This cover closes the oil-filled gear case at a robot's elbow and carries one gear-shaft bearing. Datum: forearm axis and joint plane; y left, z up, depth rearward, in mm.

- Case rim, corners (y, z): (−70, −164), (124, −183), (308, −149), (308, 37), (108, 156), (−88, 156), (−156, 70), (−156, −75), with radii 50, 200, 24, 30, 40, 40, 50, 50. It is 22 wide, drilled to suit.
- Large wheel 262 across, to depth 17; nut 140 across, to 38.
- Hollow shaft tail, 100 across, to 56. Its seal, 100 × 120 × 12, lies at 42 to 54. Cables leave through the tail.
- Roller bearing 20 × 47 × 14 at (141, −51), depth 23 to 37. Load 14 kN at peak; 0.2 end float.
- Clip for a 14 mm cable at (30, −112), depth 97, M6.
- Oil to 70 °C, filled and drained here.
- Low mass matters. 1,500 a year.

Because a gear shaft runs in this cover, its place matters as much as its tightness. It seats metal to metal on two 8 mm dowels with a film of sealant; a soft gasket would let the bearing shift. Nine M8 screws in scallops hold the rim.

A356 keeps it light, and sand casting with a core forms the irregular hollow. Joint face, seal seat and bearing seat are milled in one set-up, so they stay true to each other.

The bearing's bore is 46.96 mm, up to 0.04 tight. Aluminium outgrows the steel ring by about 11 × 10⁻⁶ × 47 × 50 = 0.026 mm at 70 °C, so at the tight end of the fit the ring stays gripped, and at the loose end it gains about 0.02 mm of play. Peak pressure is 14,000 / (47 × 14) = 21 MPa.

The hollow clears the large wheel by about 5 mm at the least, round it and behind it. The back wall lies 67 mm from the joint. Behind it, a ring with a 106 mm opening surrounds the cable exit. Two M16 × 1.5 ports serve the oil, and a boss carries the clip.

CAD program (CadQuery, mm):

```python
"""Elbow cover.

x runs forward along the forearm axis, y left and z up. The joint plane is x = -208, so a depth behind it is -208 - x.
"""

import math
import cadquery as cq

REAR = (-1, 0, 0)
M8_CLEARANCE, M8_HEAD = 9, 13  # ISO 4762
STOCK = 4  # on every machined face of a casting
LEAD_IN = 0.8
DRILL_POINT = 140
SEAT_PRESS = 0.04


def polar(radius, angle):
    return radius * math.cos(math.radians(angle)), radius * math.sin(math.radians(angle))


def oblong(u0, u1, v0, v1, radius=0):
    return [(u0, v0, radius), (u1, v0, radius), (u1, v1, radius), (u0, v1, radius)]


def inset(outline, by):
    """A convex, anticlockwise outline, moved inward."""
    moved = []
    for before, corner, after in zip(outline[-1:] + outline, outline, outline[1:] + outline[:1]):
        here = cq.Vector(corner[:2])
        a, b = (here - cq.Vector(before[:2])).normalized(), (cq.Vector(after[:2]) - here).normalized()
        point = here + cq.Vector(-a.y - b.y, a.x + b.x) * (by / (1 + a.dot(b)))
        moved.append((point.x, point.y, max(corner[2] - by, 4)))
    return moved


def on_edges(outline, spots):
    """Points on an outline's edges, each given as (edge, share of its length)."""
    ends = outline[1:] + outline[:1]
    return [tuple(round(outline[k][i] + (ends[k][i] - outline[k][i]) * share, 1) for i in (0, 1)) for k, share in spots]


CLIP_BOSS = 11
PLUG_THREAD, PLUG_COLLAR = 16, 21  # DIN 908 M16 x 1.5
DOWEL = (8, 20)

TUBE_SEAL_OUTER, TUBE_SEAL_WIDTH = 120, 12
GEAR_CASE = [(-70, -164, 50), (124, -183, 200), (308, -149, 24), (308, 37, 30), (108, 156, 40), (-88, 156, 40), (-156, 70, 50), (-156, -75, 50)]  # y, z
GEAR_CASE_X = -133
GEAR_JOINT_4 = -208
GEAR_RIM_4 = 22
ELBOW_COVER_BACK = -275
ELBOW_RING_BORE, ELBOW_RING_OUTER, ELBOW_RING_WIDTH = 106, 168, 24
ELBOW_COVER_SCREWS = on_edges(inset(GEAR_CASE, 10), [
    (0, 0.16), (0, 0.82), (1, 0.35), (1, 0.86), (3, 0.1), (4, 0.24), (4, 0.82), (6, 0.18), (6, 0.82)])
SCREW_GRIP = 15
ELBOW_DOWELS = on_edges(inset(GEAR_CASE, 11), [(2, 0.5), (5, 0.5)])
MODULE_4, LAY_PINION_4_TEETH, WHEEL_4_TEETH = 3, 14, 86
WHEEL_4_ROOM = (136, -230)  # radius, rear end
LAY_4_AT = polar(MODULE_4 * (LAY_PINION_4_TEETH + WHEEL_4_TEETH) / 2, -20)  # y, z
LAY_BEARING_OUTER, LAY_BEARING_WIDTH = 47, 14
LAY_BORE = LAY_BEARING_OUTER - SEAT_PRESS  # as P7, for the aluminium's growth
LAY_4_SPAN, END_FLOAT = (24, 98), 0.2  # between the bearings
LAY_RELIEF = (38, LAY_BEARING_WIDTH + 3)  # the floor of a seat touches the outer ring only
LAY_FACE_X = GEAR_CASE_X - LAY_4_SPAN[1] + 1
TAIL_SEAL_X = -262
SEAL_FACE_X = TAIL_SEAL_X + TUBE_SEAL_WIDTH + 1
REAR_CLIP_X, REAR_CLIP_AT = ELBOW_COVER_BACK - 30, (30, -112)
ELBOW_COVER_PORTS, PORT_WALL = [(-30, 106), (150, -112)], 15


def level(x):
    """The workplane square to x, with y and z as its own axes."""
    return cq.Workplane("YZ", origin=(x, 0, 0))


def rounded_corners(outline):
    """Each corner as the start, middle and end of its arc."""
    for before, corner, after in zip(outline[-1:] + outline, outline, outline[1:] + outline[:1]):
        here, radius = cq.Vector(corner[:2]), corner[2] if len(corner) > 2 else 0
        if not radius:
            yield here, None, here
            continue
        a, b = (cq.Vector(before[:2]) - here).normalized(), (cq.Vector(after[:2]) - here).normalized()
        half = math.acos(a.dot(b)) / 2
        inward = (a + b).normalized()
        reach = radius / math.tan(half)
        yield here + a * reach, here + inward * (radius / math.sin(half) - radius), here + b * reach


def drawn(workplane, outline):
    """A closed outline of (u, v) or (u, v, corner radius)."""
    corners = list(rounded_corners(outline))
    path = workplane.moveTo(corners[0][0].x, corners[0][0].y)
    for k, (start, middle, end) in enumerate(corners):
        if k:
            path = path.lineTo(start.x, start.y)
        if middle is not None:
            path = path.threePointArc(middle, end)
    return path.close()


def turned(profile, centre=(0, 0)):
    """A profile of (radius, x) revolved about an axis along x through centre."""
    points = [(x, radius, *corner) for radius, x, *corner in profile]
    return drawn(cq.Workplane("XZ", origin=(0, *centre)), points).revolve(360, (0, 0), (1, 0))


def lofted(sections):
    """A ruled body through (x, outline) sections."""
    return cq.Workplane(obj=cq.Solid.makeLoft([drawn(level(x), outline).val() for x, outline in sections], True))


def bearing_seat(x, d, depth, centre=(0, 0)):
    """A bore from its mouth at x rearward, with a lead-in."""
    r = d / 2
    return turned([(0, x), (r + LEAD_IN, x), (r, x - LEAD_IN), (r, x - depth), (0, x - depth)], centre)


def blind_hole(x, way, d, depth, drill, drill_depth, centre):
    """A tapped or reamed hole from x, way = 1 or -1 along x, with the drill that goes before."""
    point = drill / 2 / math.tan(math.radians(DRILL_POINT / 2))
    return turned([(0, x), (d / 2, x), (d / 2, x + way * depth), (drill / 2, x + way * depth),
                   (drill / 2, x + way * drill_depth), (0, x + way * (drill_depth + point))], centre)


ELBOW_COVER_CROWN = [(-58, -142, 40), (110, -158, 180), (268, -127, 20), (268, 21, 24), (96, 130, 34), (-74, 130, 34), (-132, 60, 40), (-132, -64, 40)]


def elbow_cover_casting():
    end = ELBOW_COVER_BACK - ELBOW_RING_WIDTH
    shell = lofted([(GEAR_JOINT_4 + STOCK, GEAR_CASE), (-238, inset(GEAR_CASE, 1.5)), (ELBOW_COVER_BACK, ELBOW_COVER_CROWN)])
    ring = turned([(0, -270), (ELBOW_RING_OUTER / 2 + 14, -270), (ELBOW_RING_OUTER / 2 + 13, ELBOW_COVER_BACK - 7, 2),
                   (ELBOW_RING_OUTER / 2, ELBOW_COVER_BACK - 7, 2), (ELBOW_RING_OUTER / 2 - 8, end, 4), (0, end)])
    clip_boss = turned([(0, REAR_CLIP_X - STOCK), (CLIP_BOSS, REAR_CLIP_X - STOCK, 1.5),
                        (CLIP_BOSS + 34 * 0.05, REAR_CLIP_X + 34), (0, REAR_CLIP_X + 34)], REAR_CLIP_AT)

    front = GEAR_JOINT_4 + STOCK + 1
    wheel_room = level(WHEEL_4_ROOM[1]).circle(WHEEL_4_ROOM[0]).extrude(front - WHEEL_4_ROOM[1]).edges("<X").fillet(3)
    room = (
        lofted([(front, inset(GEAR_CASE, GEAR_RIM_4 + 2)), (-238, inset(GEAR_CASE, GEAR_RIM_4 + 3.5)),
                (ELBOW_COVER_BACK + 16, inset(ELBOW_COVER_CROWN, 8))])
        .union(wheel_room)
        .cut(turned([(0, SEAL_FACE_X), (70, SEAL_FACE_X, 2), (73, -270), (0, -270)]))
        .cut(turned([(0, LAY_FACE_X), (35, LAY_FACE_X, 2), (39, -270), (0, -270)], LAY_4_AT))
    )
    opening = turned([(0, -240), (ELBOW_RING_BORE / 2, -240), (ELBOW_RING_BORE / 2, -264), (ELBOW_RING_BORE / 2 + 6, end - 1), (0, end - 1)])
    casting = shell.union(ring).union(clip_boss).cut(room).cut(opening)

    for y, z in ELBOW_COVER_SCREWS:  # scallops for the screws
        out = min(((b[1] - a[1], a[0] - b[0], a) for a, b in zip(GEAR_CASE, GEAR_CASE[1:] + GEAR_CASE[:1])),
                  key=lambda e: ((e[2][0] - y) * e[0] + (e[2][1] - z) * e[1]) / math.hypot(e[0], e[1]))
        floor = cq.Plane((GEAR_JOINT_4 - SCREW_GRIP - 1.5, y, z), (0, *out[:2]), REAR)
        casting = casting.cut(drawn(cq.Workplane(floor), oblong(-9, 40, -9, 9, 8.5)).extrude(80 - 1.5))
    return casting


# Joint face and bores
part = (
    elbow_cover_casting()
    .cut(drawn(level(GEAR_JOINT_4), inset(GEAR_CASE, -16)).extrude(STOCK + 0.5))
    .cut(bearing_seat(SEAL_FACE_X, TUBE_SEAL_OUTER, TUBE_SEAL_WIDTH + 1))
    .cut(bearing_seat(LAY_FACE_X, LAY_BORE, LAY_BEARING_WIDTH + 1 + END_FLOAT, LAY_4_AT))
    .copyWorkplane(level(LAY_FACE_X)).pushPoints([LAY_4_AT]).circle(LAY_RELIEF[0] / 2).cutBlind(-LAY_RELIEF[1])
)

# Spot faces and through holes
part = (
    part
    .copyWorkplane(level(GEAR_JOINT_4 - SCREW_GRIP)).pushPoints(ELBOW_COVER_SCREWS).circle((M8_HEAD + 2) / 2).cutBlind(-3)
    .copyWorkplane(level(GEAR_JOINT_4)).pushPoints(ELBOW_COVER_SCREWS).circle(M8_CLEARANCE / 2).cutBlind(-SCREW_GRIP - 0.5)
    .copyWorkplane(level(ELBOW_COVER_BACK + 1)).pushPoints(ELBOW_COVER_PORTS).circle((PLUG_COLLAR + 3) / 2).cutBlind(-3)
    .copyWorkplane(level(ELBOW_COVER_BACK + 1)).pushPoints(ELBOW_COVER_PORTS).circle(PLUG_THREAD / 2).cutBlind(PORT_WALL + 0.5)
    .copyWorkplane(level(REAR_CLIP_X)).pushPoints([REAR_CLIP_AT]).circle((2 * CLIP_BOSS + 3) / 2).cutBlind(-STOCK - 1)
)

# Reamed dowel holes and the M6 thread for the clip
for dowel in ELBOW_DOWELS:
    part = part.cut(blind_hole(GEAR_JOINT_4, -1, DOWEL[0], DOWEL[1] / 2 + 1, DOWEL[0] - 0.2, DOWEL[1] / 2 + 3, dowel))
part = part.cut(blind_hole(REAR_CLIP_X, 1, 6, 10, 5, 12, REAR_CLIP_AT))

result = part
```
